The drive end of a syringe pump needs a fixed block on the deck that takes the screw's thrust and covers its pulley. Measure x from the block's inner face, y from the screw's axis, z up from the deck.

The screw runs at z 10 in a flanged ball bearing, 16 x 5 mm, whose 18 x 1.1 mm flange lies on the inner face. Thrust is 156 N in use and about 300 N at a stall, directed into the block. Behind the bearing turns a pulley 25 mm across, from x 7 to 23, with the shaft's end at 23.5; its belt leaves downward through the deck.

Two 7.94 mm guide rods enter 11.5 mm deep at y ±28.5, z 10, and are locked from below at x 6. M4 screws come up through the deck at x 7.5 and 20.5, y ±20. The deck is flat to x 27, then rounds off and ends at x 30. The top gets wiped with ethanol. Make 1,000 a year.

The thrust sets the front wall and the pulley sets the rest. I mill the block from 6061-T6 aluminium and anodise it with the fits masked. Bearing and rod bores are cut in one set-up, since the rods guide what the screw drives.

The front wall is 6 mm thick. The bearing's flange bears on a ring between 16 and 18 mm across, 53 mm², so 300 N gives 6 MPa. The bearing slips into a 16.01 mm bore.

From below, a pocket 20 x 31 mm and 24 mm high takes the pulley, with 1.5 mm above it. A cutter leaves round corners; at 4.5 mm radius they clear the pulley's rim by 0.7 mm. The pocket is closed at the top and behind, which keeps fingers and drips off the belt.

The rod seats are 12 mm deep, outside the pocket, with M4 set screws from below. A length of 29 mm leaves 3 mm of wall behind the pocket and stops 1 mm short of the deck's end; the last 2 mm stand over its rounded edge.

The part in OpenSCAD (millimetres):

```openscad
// Drive block.

$fn = 96;

AXIS_H = 10;
ROD_Y = 28.5;
ROD_BORE = 8;
ROD_SEAT = 12;
THRUST_D = 16;
SLIP = 0.01;
THRUST_SEAT = THRUST_D + SLIP;
MOUNT_Y = 20;  // M4 from below
MOUNT_DEPTH = 10;
DRIVE_L = 29;
BLOCK_HALF = 36.5;
DRIVE_SIDE = 24;
DRIVE_H = 32.5;
ARCH_R = 3;
DRIVE_MOUNTS = [7.5, 20.5];
// pulley room
POCKET_X = 6;
POCKET_L = 20;
POCKET_W = 31;
POCKET_H = 24;
POCKET_R = 4.5;
// M4 thread
TAP_D = 4;
TAP_DRILL = 3.3;
TAP_PITCH = 0.7;
eps = 0.01;

function both(y) = [-y, y];

// Points of an arc about c, from angle a to angle b.
function arc(c, r, a, b, steps) =
    [for (i = [0 : steps]) let (t = a + (b - a) * i / steps) c + r * [cos(t), sin(t)]];

// The room of a hole up along z, flat or with a 118 degree drill point.
module bored(d, depth, point = false) {
    tip = point ? d / 2 / tan(59) : 0;
    rotate_extrude()
        polygon([[0, -eps], [d / 2, -eps], [d / 2, depth], [0, depth + tip]]);
}

// A blind thread, drilled three pitches deeper.
module tapped(depth) {
    bored(TAP_D, depth);
    bored(TAP_DRILL, depth + 3 * TAP_PITCH, point = true);
}

// A block's outline with a crowned top, rounded where the crown meets the sides.
module arch(half, bottom, side, crown) {
    rise = crown - side;
    r = (half * half + rise * rise) / (2 * rise);
    cy = crown - r;
    fx = half - ARCH_R;
    fy = cy + sqrt(pow(r - ARCH_R, 2) - fx * fx);
    a = atan2(fy - cy, fx);
    polygon(concat(
        [[-half, bottom], [half, bottom]],
        arc([fx, fy], ARCH_R, 0, a, 24),
        [for (i = [1 : 63]) let (t = a + (180 - 2 * a) * i / 64) [r * cos(t), cy + r * sin(t)]],
        arc([-fx, fy], ARCH_R, 180 - a, 180, 24)
    ));
}

// Rod seats in the face at x = 0, their set screws, and the threads for the deck screws.
module rod_seats(mounts) {
    for (y = both(ROD_Y)) {
        translate([0, y, AXIS_H]) rotate([0, 90, 0]) {
            bored(ROD_BORE, ROD_SEAT);
            bored(ROD_BORE - 0.2, ROD_SEAT + 1, point = true);
        }
        translate([ROD_SEAT / 2, y, 0]) bored(4, AXIS_H);
    }
    for (m = mounts, y = both(MOUNT_Y))
        translate([m, y, 0]) tapped(MOUNT_DEPTH);
}

difference() {
    rotate([90, 0, 90])
        linear_extrude(DRIVE_L)
            arch(BLOCK_HALF, 0, DRIVE_SIDE, DRIVE_H);

    translate([POCKET_X + POCKET_L / 2, 0, -eps])
        linear_extrude(POCKET_H + eps)
            offset(r = POCKET_R)
                square([POCKET_L - 2 * POCKET_R, POCKET_W - 2 * POCKET_R], center = true);

    translate([0, 0, AXIS_H]) rotate([0, 90, 0]) bored(THRUST_SEAT, POCKET_X + 1);

    rod_seats(DRIVE_MOUNTS);
}
```
